Job: close the back of a servo motor, guide its rear bearing and carry the encoder, its cover and the power receptacle. Measure from the joint with the housing, z = 0, z backwards, y up.

- Housing: bore 123 H7, 8.5 deep; M6 threads at (35.5, 59) and quarter turns.
- Bearing: 47 outside, z = 6 to 20. It must slide without creeping, with 2.5 mm behind it for a 175 N spring. Radial load 330 N.
- Winding and its board: between radii 29 and 57, up to z = 5.
- Sleeve: insulating tape 15 x 0.25, stuck round the room's wall from the spigot's tip, z = -8 to 7. The coils' live terminals stand under 2 mm from that wall; the sleeve makes it over 3 mm of air to bare metal.
- Encoder: face at z = 26.5, M3 screws at x = ±29.
- Cover: seats at z = 33.5; spigot 99.9, 6.5 long, with a 2 mm O-ring; M3 screws on a 109 circle, at 20° and quarter turns.
- Receptacle: 28 mm square, seat at y = 65.5, centre z = 19; M2.5 screws 22.6 apart; gasket 26.6 x 1; leads through a 20 mm well.

An M4 earth point inside is required. Water jets; 10,000 a year.

Bosses, pad and ribs point in several directions, which suits a die casting in A380 with the fits machined afterwards.

The bearing seat is 47.01 mm, so the outer ring can slide. A groove half-way along the bearing takes a 1.5 mm O-ring that stops it creeping. The seat ends at z = 22.5, which gives the spring its 2.5 mm.

A 10 mm band takes the M6 screws. Behind it the barrel narrows to 127 mm and carries short fins on the half of each side that has no screw. Pockets 5.5 mm deep in the joint face even out the band; they lie outside the spigot's O-ring.

The receptacle's pad is solid with the barrel, with a 0.8 mm deep gasket seat, so the 1 mm gasket is squeezed by a fifth before metal meets metal. The cover's register is 100 mm with a 20° lead-in for its ring. The earth boss stands inside at (-20, 35), spot-faced at z = 12 for bare contact.

CAD program (CadQuery, mm):

```python
"""Rear shield."""

from math import cos, radians, sin, tan
import cadquery as cq

FRAME = 130
HALF = FRAME / 2
BARREL_D = 129
BLOCK_IN, BLOCK_OUT = 19.5, 43  # each side of the band has two blocks between these offsets
TIE = (35.5, 59)  # one of the four body screws, which stand in a pinwheel
TIE_CLEAR = 6.6
STOCK = 0.5  # on cast faces that are machined
DRAFT = 1.2
SHIELD_PLAY = 0.02
LEAD_IN = 0.6
GROOVE_W = 2.6
GROOVE_DEPTH = 1.6
RAMP_L, RAMP_ANGLE = 1.8, 20  # the lead-in of each register, for its O-ring
RAMP = RAMP_L * tan(radians(RAMP_ANGLE))
SPIGOT_L, GROOVE_AT = 8, 2.2
TAP_DRILL = {2.5: 2.05, 3: 2.5, 4: 3.3, 5: 4.2, 6: 5}
PITCH = {2: 0.4, 2.5: 0.45, 3: 0.5, 4: 0.7, 5: 0.8, 6: 1}
FRONT_L = 17.5
INNER_RIB_W = 3
REAR_BEARING, REAR_BEARING_AT = (20, 47, 14, 28.6), 91.5  # 6204
BEARING_SLIDE = 0.01
CREEP_GROOVE_W = 2
CREEP_GROOVE_DEPTH = 1.25
WAVE_ROOM = 2.5
HOUSING_L = 68
FIN_FLOOR = 60.5
REAR_REGISTER_D = 123
REAR_AT = FRONT_L + HOUSING_L
BAND_T, REAR_BARREL_D, REAR_BARREL_L, REAR_L = 10, 127, 30, 33.5
BAND_POCKET = 6
REAR_FINS, REAR_FIN_T = (23.8, 29.6, 35.4, 41.2), 3
PAD_W, PAD_TOP, POWER_AT = 30, 65.5, 19
SEAT_D, REAR_ROOM_D, REAR_FLOOR, REAR_BOSS_D, REAR_BOSS_START = 117, 117, 22.5, 56, 4
REAR_THROAT_D, ENCODER_FACE, POWER_WELL_D, POWER_WELL_DEPTH = 30, 26.5, 20, 10.5
EARTH_AT = (-20, 35)
EARTH_FACE = 12
EARTH_SPOT_D = 12
EARTH_THREAD = 8.5
ROOM_DRAW = 0.7  # the room's wall comes in by this much down to its floor
COVER_D = 100
COVER_CIRCLE = 109
COVER_SCREW_TURN = 20
COVER_THREAD = 7
EAR_CIRCLE = 58
EAR_THREAD = 6.5
BASE_HOLES = 22.6
BASE_THREAD = 5.5
GASKET_SEAT_D = 27
GASKET_SEAT_DEPTH = 0.8


def polar(radius, angle):
    return radius * cos(radians(angle)), radius * sin(radians(angle))


def spun(point, angle):
    """A point (x, y, ...) turned about the axis."""
    c, s = polar(1, angle)
    return (point[0] * c - point[1] * s, point[0] * s + point[1] * c, *point[2:])


def outline(points):
    """A closed outline through (x, y) or (x, y, corner radius)."""
    corners = [p[:2] for p in points]
    sketch = cq.Sketch().polygon([*corners, corners[0]])
    for x, y, *radius in points:
        if radius:
            sketch = sketch.reset().vertices(cq.selectors.NearestToPointSelector((x, y, 0))).fillet(radius[0])
    return sketch.reset()


def rounded(places, width, height, radius):
    """Rectangles with rounded corners, centred on the places."""
    return cq.Sketch().push(places).rect(width, height).reset().vertices().fillet(radius).reset()


def turned(points):
    """Half a section through (radius, z), revolved about z."""
    return cq.Workplane("XZ").placeSketch(outline(points)).revolve(360, (0, 0, 0), (0, 1, 0))


def four(piece):
    """The piece on each of the four sides."""
    ring = piece
    for turn in (90, 180, 270):
        ring = ring.union(piece.rotate((0, 0, 0), (0, 0, 1), turn))
    return ring


def drill_depth(d, thread):
    return thread + 3 * PITCH[d]


def tapped(d, thread):
    """The room of a blind tapped hole that enters at z = 0 and runs to -z."""
    core, depth = TAP_DRILL[d] / 2, drill_depth(d, thread)
    return turned([(0, 0), (d / 2, 0), (d / 2, -thread), (core, -thread), (core, -depth), (0, -depth - core * tan(radians(20)))])


def spigot(register_d, play, length, face, way):
    """Half the outline of a turned spigot with its O-ring groove, from the joint face to its tip."""
    r, root = (register_d - play) / 2, register_d / 2 - GROOVE_DEPTH
    steps = [(r, 0), (r, GROOVE_AT), (root, GROOVE_AT), (root, GROOVE_AT + GROOVE_W), (r, GROOVE_AT + GROOVE_W), (r, length - LEAD_IN), (r - 2 * LEAD_IN, length + LEAD_IN)]
    return [(radius, face + way * z) for radius, z in steps]


def receptacle_seat():
    """What is cut for a receptacle whose base stands on z = 0: the face, the gasket's seat and four threads."""
    seat = cq.Workplane("XY").box(PAD_W + 4, 2 * PAD_W, 3, centered=(True, True, False))
    seat = seat.union(cq.Workplane("XY").circle(GASKET_SEAT_D / 2).extrude(-GASKET_SEAT_DEPTH))
    for x, y in BASE_SCREWS:
        seat = seat.union(tapped(2.5, BASE_THREAD).translate((x, y, 0)))
    return seat


TIES = [spun(TIE, a) for a in range(0, 360, 90)]
COVER_SCREWS = [polar(COVER_CIRCLE / 2, COVER_SCREW_TURN + a) for a in range(0, 360, 90)]
EAR_SCREWS = [(side * EAR_CIRCLE / 2, 0) for side in (1, -1)]
BASE_SCREWS = [(i * BASE_HOLES / 2, j * BASE_HOLES / 2) for i in (-1, 1) for j in (-1, 1)]
FAR = FRAME  # a radius beyond every piece
REAR_SPIGOT = spigot(REAR_REGISTER_D, SHIELD_PLAY, SPIGOT_L, 0, -1)
POCKET_TOP = FIN_FLOOR - 0.8
REAR_POCKETS = ([(-41.5, 47.7, 1.2), (-32, 54.6, 20), (-21, POCKET_TOP, 0.9), (-41.5, POCKET_TOP, 1.5)],
                [(21, POCKET_TOP, 0.8), (30.5, 55.4, 1.2), (30.5, POCKET_TOP, 1.2)], [(33, 54, 0.9), (40, 48.9, 0.9), (40, 54, 1.2)])


def core_pockets(shape, face, depth):
    """The four pockets of that shape, sunk from a face."""
    return four(cq.Workplane("XY", origin=(0, 0, face)).placeSketch(shape).extrude(depth, taper=2))


REAR_SEAT_END = REAR_BEARING_AT - REAR_AT + REAR_BEARING[2] + WAVE_ROOM
REAR_THROAT_CAST = REAR_THROAT_D / 2 - STOCK
REAR_SEAT_D = REAR_BEARING[1] + BEARING_SLIDE
CREEP_AT = REAR_BEARING_AT - REAR_AT + REAR_BEARING[2] / 2
CREEP_GROOVE_D = REAR_BEARING[1] + 2 * CREEP_GROOVE_DEPTH


def rear_shield_casting():
    barrel, room, bearing_r, end = REAR_BARREL_D / 2, REAR_ROOM_D / 2, REAR_BEARING[1] / 2, REAR_L + STOCK
    inner, wall = ENCODER_FACE, COVER_D / 2  # the floor steps back round the cover's register
    # Band: two blocks a side, which close the housing's fins
    middle = (BLOCK_IN + BLOCK_OUT) / 2
    blocks = (
        cq.Workplane("XY", origin=(0, 0, -STOCK))
        .placeSketch(rounded([(-middle, HALF - 10), (middle, HALF - 10)], BLOCK_OUT - BLOCK_IN, 20, 1.2))
        .extrude(BAND_T + STOCK, taper=DRAFT)
        .faces(">Z").edges().fillet(0.8)
    )
    # Four short fins, rounded at their ends, on the half that has no screw
    fins = (
        cq.Workplane("XY", origin=(0, 0, BAND_T - 1))
        .placeSketch(rounded([(-x, HALF - 10.25) for x in REAR_FINS], REAR_FIN_T, 20, 1))
        .extrude(REAR_BARREL_L - BAND_T + 0.5, taper=DRAFT)
    )
    fin_ends = outline([(HALF + 1, 0), (HALF + 1, end), (HALF - 7, end), (HALF - 7, REAR_BARREL_L), (HALF - 0.4, REAR_BARREL_L, 3), (HALF - 0.1, 0)])
    fins = fins.cut(cq.Workplane("YZ").placeSketch(fin_ends).extrude(FAR, both=True))
    shield = four(blocks.union(fins))
    # Pad of the power receptacle, solid with the barrel and the cover's seat
    pad = (
        cq.Workplane("XY", origin=(0, 0, -STOCK))
        .placeSketch(rounded([(0, PAD_TOP + 0.8 - 7)], PAD_W + 0.5, 14, 1))
        .extrude(end + STOCK, taper=0.8)
    )
    shield = shield.union(pad).cut(turned([
        (0, -SPIGOT_L), (room + 1, -SPIGOT_L), (room + 1, inner + 1), (wall + 3, inner + 1), (wall + 3, end), (0, end)]))
    # Barrel, spigot, floor, bearing boss and the seat of the cover
    shield = shield.union(turned([
        (room, -SPIGOT_L), (REAR_REGISTER_D / 2 + 0.3, -SPIGOT_L), (REAR_REGISTER_D / 2 + STOCK, -STOCK), (BARREL_D / 2 + 0.2, -STOCK),
        (BARREL_D / 2, BAND_T - 0.5, 0.4), (barrel, BAND_T - 0.5), (barrel - 0.45, REAR_BARREL_L, 2), (SEAT_D / 2 + 0.2, REAR_BARREL_L, 1),
        (SEAT_D / 2, end), (COVER_D / 2 - 0.3, end), (COVER_D / 2 - 0.7, ENCODER_FACE + STOCK), (REAR_THROAT_CAST + 0.3, ENCODER_FACE + STOCK),
        (REAR_THROAT_CAST, REAR_SEAT_END - STOCK), (bearing_r - 0.85, REAR_SEAT_END - STOCK), (bearing_r - 0.25, REAR_BOSS_START),
        (REAR_BOSS_D / 2 - 0.5, REAR_BOSS_START, 0.6), (REAR_BOSS_D / 2 + 0.2, REAR_FLOOR, 2), (wall + 0.5, REAR_FLOOR, 1.5),
        (wall + 3, inner, 1.2), (room - ROOM_DRAW, inner, 1.2)]))
    for points in REAR_POCKETS:
        shield = shield.cut(core_pockets(outline(points), -STOCK, BAND_POCKET))
    # Ribs, and bosses for the screws of encoder, earth lug and cover
    w = INNER_RIB_W / 2
    rib = (
        cq.Workplane("YZ", origin=(REAR_BOSS_D / 2 - 1.5, 0, 0))
        .placeSketch(outline([(0.2 - w, REAR_FLOOR - 5, 1), (w - 0.2, REAR_FLOOR - 5, 1), (w + 0.3, inner + 0.3), (-w - 0.3, inner + 0.3)]))
        .extrude(room - REAR_BOSS_D / 2 + 2)
    )
    for turn in range(0, 360, 60):
        shield = shield.union(rib.rotate((0, 0, 0), (0, 0, 1), turn))
    for places, top, d in ((EAR_SCREWS, REAR_FLOOR - 7, 8), ([EARTH_AT], EARTH_FACE - STOCK, 10.5), (COVER_SCREWS, REAR_FLOOR - 2.5, 8)):
        bosses = (
            cq.Workplane("XY", origin=(0, 0, inner + 0.3))
            .pushPoints(places)
            .circle(d / 2)
            .extrude(top - inner - 0.3, taper=2)
        )
        shield = shield.union(bosses)
    return shield


bearing_r, register = REAR_SEAT_D / 2, COVER_D / 2
shield = rear_shield_casting()
# Joint face and spigot
shield = shield.cut(turned([(FAR, 0), *REAR_SPIGOT, (FAR, -SPIGOT_L - LEAD_IN)]))
# Sliding bearing seat, throat, encoder face, cover register and seat
shield = shield.cut(turned([
    (0, REAR_BOSS_START), (bearing_r + LEAD_IN, REAR_BOSS_START), (bearing_r, REAR_BOSS_START + LEAD_IN), (bearing_r, REAR_SEAT_END),
    (REAR_THROAT_D / 2, REAR_SEAT_END), (REAR_THROAT_D / 2, ENCODER_FACE), (register, ENCODER_FACE), (register, REAR_L - RAMP_L),
    (register + RAMP, REAR_L), (FAR, REAR_L), (FAR, REAR_L + 1), (0, REAR_L + 1)]))
shield = shield.cut(cq.Workplane("XY", origin=(0, 0, CREEP_AT - CREEP_GROOVE_W / 2)).circle(CREEP_GROOVE_D / 2).extrude(CREEP_GROOVE_W))
shield = shield.cut(cq.Workplane("XY").pushPoints(TIES).circle(TIE_CLEAR / 2).extrude(FAR, both=True))
for x, y in COVER_SCREWS:
    shield = shield.cut(tapped(3, COVER_THREAD).translate((x, y, REAR_L)))
for x, y in EAR_SCREWS:
    shield = shield.cut(tapped(3, EAR_THREAD).translate((x, y, ENCODER_FACE)))
# The earth boss is spot-faced and kept free of paint
shield = shield.cut(cq.Workplane("XY", origin=(*EARTH_AT, EARTH_FACE)).circle(EARTH_SPOT_D / 2).extrude(-2 * STOCK))
shield = shield.cut(tapped(4, EARTH_THREAD).rotate((0, 0, 0), (1, 0, 0), 180).translate((*EARTH_AT, EARTH_FACE)))
# Pad: the receptacle's seat and the well of the leads
well = cq.Workplane("XY").circle(POWER_WELL_D / 2).extrude(-POWER_WELL_DEPTH)
for tool in (receptacle_seat(), well):
    shield = shield.cut(tool.rotate((0, 0, 0), (1, 0, 0), -90).translate((0, PAD_TOP, POWER_AT)))

result = shield
```
